Turning a coarse screw raises and lowers the mower's cutter cup. You design the nut on top of the cup.

Datum: the cup's top face, z up. The cup has three screw bosses at 46 mm radius, at 10, 130 and 250°, piloted for 3.5 mm screws. It is 78 mm across inside, with the motor 55 mm down. The screw, in PBT-GF30, hangs on the same axis: 62 mm over its crests, 56.8 mm at its roots, six grooves, 48 mm lead, flanks of 30°, each groove 6.4 mm wide at the crest, measured along the axis. At mid travel the grooves pass 0, 60, 120° and so on at z = -5. The groove at 180° is blocked near its lower end so that the screw starts in one place only; leave it free.

At the highest cut a steel bar comes down to z = 4.2. It is 36 mm wide and crosses the axis from 40° to 220°. The load is 17 N, 320 N in a parcel drop. Runs dry. 20,000 a year.

A full internal thread with this lead would have to be unscrewed from its mould. Five studs, one in each open groove, do the same work. None stands at 180°, where the blocked groove passes.

Each stud is a cone with 30° sides, like the groove's flanks, and ends 0.4 mm short of the root. It leaves about 0.2 mm a side. The mould's halves meet inside through the studs' axes, so both halves draw straight off them.

In a parcel drop each stud takes 320 / 5 = 64 N. Where it leaves the wall it is about 6.2 mm across, 30 mm², so the shear is 2 MPa. Acetal is strong enough by far, and is chosen because it slides dry on the screw.

The studs sit at z = -5 in a short collar that hangs into the cup down to z = -10. Above it a flange, 3 mm thick, stays under the steel bar, and three ears carry it out to the cup's screws. The screws' heads stand higher than the bar's underside, but beside it: the nearest are 46 × sin 30° = 23 mm from its middle line, which leaves a head 7 mm across 23 - 3.5 - 18 = 1.5 mm free.

CAD program (build123d, mm):

```python
"""Height nut. Here z counts from the blades: the cup's top face, the brief's z = 0, is at 133."""

import math
from build123d import *

STARTS = 6
WALL = 3
CUP_TOP = 133
CUP_FLANGE_R = 44
NUT_SCREW_R = 46
STUD_Z = 128
SCREW_ROOT = 28.4
SCREW_CREST = 31
NO_STUD = 180
CLEAR = {4.2: 4.6, 4: 4.5, 3.5: 3.9, 2.9: 3.2}
CUT = Mode.SUBTRACT


def lean(draft, height):
    return math.tan(math.radians(draft)) * abs(height)


def rounded(corners, grow=0.0):
    """A face from corners (x, y, radius) that run anticlockwise, grown all round."""
    points, arcs = [Vector(x, y) for x, y, _ in corners], []
    for k, point in enumerate(points):
        a, b = (point - points[k - 1]).normalized(), (points[(k + 1) % len(points)] - point).normalized()
        turn = math.atan2(a.cross(b).Z, a.dot(b))
        out = Vector(a.Y + b.Y, -a.X - b.X).normalized()
        point += out * grow / math.cos(turn / 2)
        r = max(corners[k][2] + math.copysign(1, turn) * grow, 0.4) if corners[k][2] else 0
        run = r * abs(math.tan(turn / 2))
        arcs.append((point - a * run, point - out * math.copysign(r / math.cos(turn / 2) - r, turn), point + b * run))
    edges = []
    for arc, following in zip(arcs, arcs[1:] + arcs[:1]):
        if (arc[0] - arc[2]).length > 1e-6:
            edges.append(Edge.make_three_point_arc(*arc))
        edges.append(Edge.make_line(arc[2], following[0]))
    return Face(Wire(edges))


def outline(half, z=0.0, grow=0.0):
    """A plan that is the same left and right, from the corners of its right half."""
    return Pos(0, 0, z) * rounded([*half, *[(-x, y, r) for x, y, r in half[::-1]]], grow)


def section(*points):
    """Half a section (radius, height), to be revolved about z."""
    return Face(Wire.make_polygon([(r, 0, z) for r, z in points]))


def block(half, z0, z1, grow=0.0, draft=1.0, mode=Mode.ADD):
    """A drafted pad or pocket that has the plan at z0 and narrows toward z1."""
    add(Solid.make_loft([outline(half, z0, grow).outer_wire(), outline(half, z1, grow - lean(draft, z1 - z0)).outer_wire()], ruled=True), mode=mode)


def peg(d, z0, z1, draft=1.0, mode=Mode.ADD):
    """A drafted boss or hole, d across at z0, that narrows toward z1."""
    plane, high = Plane((0, 0, z0), (1, 0, 0), (0, 0, z1 - z0)), abs(z1 - z0)
    add(Solid.make_cone(d / 2, d / 2 - lean(draft, high), high, plane) if draft else Solid.make_cylinder(d / 2, high, plane), mode=mode)


def bore(d, z0, z1):
    peg(d, z0, z1, 0, CUT)


def corners(piece, *heights, inside=True):
    """The sharp edges of a piece's level faces at these heights: those from which a wall rises, or else those at which it falls away."""
    ups = {edge: flat.normal_at() for flat in piece.faces().filter_by(Plane.XY) if any(abs(flat.center().Z - z) < 0.01 for z in heights) for edge in flat.edges()}
    sharp = [(edge, wall) for wall in piece.faces() for edge in wall.edges() if edge in ups and abs(wall.normal_at(edge @ 0.5).Z) < 0.9]
    return ShapeList(edge for edge, wall in sharp if (wall.distance_to(edge @ 0.5 + ups[edge] * 0.1) < 0.07) == inside)


def ring(r, count, start=0.0):
    return [Rot(0, 0, start + 360 * k / count) * Pos(r, 0) for k in range(count)]


r, top, foot = SCREW_CREST + 0.3, CUP_TOP + WALL, STUD_Z - 5
with BuildPart() as nut:
    with Locations(*ring(NUT_SCREW_R, 3, 10)), Locations(Rot(0, 0, -90)):
        block([(8, -8, 0), (4, 4.5, 3.6)], CUP_TOP, top)
        bore(CLEAR[3.5], CUP_TOP, top)
    revolve(section((r, STUD_Z), (r + 0.1, foot), (r + 2.4, foot), (r + 2.6, CUP_TOP), (CUP_FLANGE_R, CUP_TOP), (CUP_FLANGE_R - 0.1, top), (r + 0.15, top)), Axis.Z)
    fillet(corners(nut, CUP_TOP), WALL / 2)
    with Locations(*[turn * Pos(0, 0, STUD_Z) * Rot(0, 90, 0) for turn in ring(0, STARTS, NO_STUD)[1:]]):
        peg(7, r + 0.7, SCREW_ROOT + 0.4, 30)

result = nut.part
```
